Everything behind a robot's visor hangs on this part. Datum: the head's centre.

- Head floor: its upper side is 117 mm below, with four M4 screws on a 41 mm square and a 22 mm cable hole in the middle.
- Display: 128 x 64 mm, 95 g, back at 59 mm ahead, centre 10 mm below; M3 threads on 110 x 46 mm; lead from its middle.
- Camera: same plane, 40 mm above, 36 x 28 mm, M3 threads 26 mm apart; lead from its middle.
- Two rangers, 44 x 20 x 16 mm, based 50 mm to either side, 80 ahead and 31 above. They stand on a slope that dips 28 degrees to the front, each turned 18 degrees outward on it, and so look 26.5 degrees down and 20 degrees outward. They are held by 2.9 mm thread-forming screws 34 mm apart.
- A microphone lead passes forward 58 mm below the centre, in a grommet for a 12 mm hole.

It goes in through an oval opening at the back, 204 x 188 mm. 120 a year.

Display, camera and rangers must keep their angles to each other, so one piece carries them all. It is laser cut from 3 mm 5052, which bends well, then bent and tumbled.

The foot, 54 mm wide, lies on the head's floor under the nuts of the four M4 screws, which come up from below. From there the stem slopes forward at 45 degrees and rises to a panel of 150 x 64 mm behind the display. A 42 mm tongue carries the camera above it. At 150 mm wide and 173 mm high, the bracket passes the rear opening with its front first, and is then lifted so that the foot can follow.

Beside the tongue, two ledges are bent forward and 28 degrees down. The 18 degrees outward come from the ranger holes, which are turned on the ledge, so no second bend is needed. Those holes are 2.3 mm, for the thread-forming screws.

A 30 mm hole behind the display and a 12 mm one behind the camera pass their leads, and another 12 mm hole in the stem takes the microphone's grommet.

CAD program (OpenSCAD, mm):

```openscad
// Face bracket.

$fn = 96;

CLEAR_3 = 3.4;
CLEAR_4 = 4.5;
SMALL_PILOT = 2.3;
HEIGHT = 1400;
RANGER_PITCH = 34;
BRACKET_T = 3;
LEAD_WAY_D = 12;
NECK_TOP = 1152;
HEAD_B = 127;
HEAD_WALL = 4;
HEAD_Z = HEIGHT - HEAD_B;
HUB_PITCH = 41;
NECK_WAY = 22;

// the bracket behind the visor
FACE_Y = -59;
FACE_FOOT = NECK_TOP - HEAD_Z + HEAD_WALL;
FACE_STEM = 54;
FACE_KNEE = -31;
FACE_TOP = 56;

CAMERA_TONGUE = 42;
LEDGE_X = [26, 75];
LEDGE_Z = 41;
LEDGE_LENGTH = 36;
LEDGE_DIP = 28;

// two rangers look down and outward through the visor
HEAD_RANGER_AT = [50, 25];
HEAD_RANGER_TURN = 18;

DISPLAY = [128, 64, 12];
DISPLAY_Z = -10;
DISPLAY_PITCH = [110, 46];
CAMERA_Z = 40;
CAMERA_PITCH = 26;
LEAD_WAY_Z = -58;

t = BRACKET_T;
inner = LEDGE_X[0];
outer = LEDGE_X[1];
low = FACE_FOOT + t / 2;
upright = FACE_Y + t / 2;

function polar(radius, degrees) = radius * [cos(degrees), sin(degrees)];
function corners(width, height) = [for (y = [-1, 1], x = [-1, 1]) [x * width / 2, y * height / 2]];
function sides(x, y) = [[x, y], [-x, y]];

function unit(v) = v / norm(v);
function left(v) = [-v[1], v[0]];

// The arc round corner p, between directions u and v, shifted to the left of the middle line.
function bend(p, u, v, radius, shift) =
    let (
        turn = sign(cross(u, v)),
        angle = acos(u * v),
        centre = p + turn * radius * (left(u) + left(v)) / (1 + u * v),
        start = atan2(u[1], u[0]),
        steps = ceil($fn * angle / 360)
    )
    [for (i = [0 : steps])
        centre + (shift - turn * radius) * left(polar(1, start + turn * angle * i / steps))];

// One side of a bent strip.
function strip_side(points, radius, shift) =
    let (
        last = len(points) - 1,
        dirs = [for (i = [0 : last - 1]) unit(points[i + 1] - points[i])]
    )
    concat(
        [points[0] + shift * left(dirs[0])],
        [for (i = [1 : last - 1]) each bend(points[i], dirs[i - 1], dirs[i], radius, shift)],
        [points[last] + shift * left(dirs[last - 1])]
    );

// The section of a bent strip from the corners of its middle line.
module folded(points, thickness, radius) {
    a = strip_side(points, radius + thickness / 2, thickness / 2);
    b = strip_side(points, radius + thickness / 2, -thickness / 2);
    polygon(concat(a, [for (i = [len(b) - 1 : -1 : 0]) b[i]]));
}

module stem() {
    rotate([90, 0, 90])
        linear_extrude(FACE_STEM, center = true)
            folded([
                [FACE_STEM / 2, low],
                [FACE_KNEE, low],
                [upright, low + FACE_KNEE - upright],
                [upright, DISPLAY_Z]
            ], t, t);
}

module plate() {
    translate([0, FACE_Y + t, 0])
        rotate([90, 0, 0])
            linear_extrude(t)
                translate([0, DISPLAY_Z]) {
                    offset(r = 6)
                        square([2 * outer - 12, DISPLAY[1] - 12], center = true);
                    translate([-CAMERA_TONGUE / 2, 0])
                        square([CAMERA_TONGUE, FACE_TOP - DISPLAY_Z]);
                }
}

module ledge() {
    rotate([90, 0, 90])
        linear_extrude(outer - inner, center = true)
            folded([
                [upright, DISPLAY_Z],
                [upright, LEDGE_Z],
                [upright, LEDGE_Z] - polar(LEDGE_LENGTH, LEDGE_DIP)
            ], t, t);
}

module holes(spots, d) {
    for (spot = spots)
        translate(spot)
            cylinder(d = d, h = 2 * t + 1, center = true);
}

module face_holes() {
    translate([0, FACE_Y, 0])
        rotate([90, 0, 0]) {
            translate([0, DISPLAY_Z, 0])
                holes(corners(DISPLAY_PITCH[0], DISPLAY_PITCH[1]), CLEAR_3);
            holes(sides(CAMERA_PITCH / 2, CAMERA_Z), CLEAR_3);
            holes([[0, DISPLAY_Z]], 30);
            holes([[0, CAMERA_Z]], 12);
            holes([[0, LEAD_WAY_Z]], LEAD_WAY_D);
        }
}

module foot_holes() {
    translate([0, 0, FACE_FOOT]) {
        holes(corners(HUB_PITCH, HUB_PITCH), CLEAR_4);
        holes([[0, 0]], NECK_WAY);
    }
}

// Where the head's rangers stand on the face bracket.
module ledge_holes() {
    translate([0, upright, LEDGE_Z])
        rotate([LEDGE_DIP, 0, 0])
            for (side = [1, -1])
                translate([side * HEAD_RANGER_AT[0], -HEAD_RANGER_AT[1], t / 2])
                    rotate([0, 0, side * HEAD_RANGER_TURN])
                        holes(sides(RANGER_PITCH / 2, 0), SMALL_PILOT);
}

difference() {
    union() {
        stem();
        plate();
        for (side = [1, -1])
            translate([side * (inner + outer) / 2, 0, 0])
                ledge();
    }
    face_holes();
    foot_holes();
    ledge_holes();
}
```
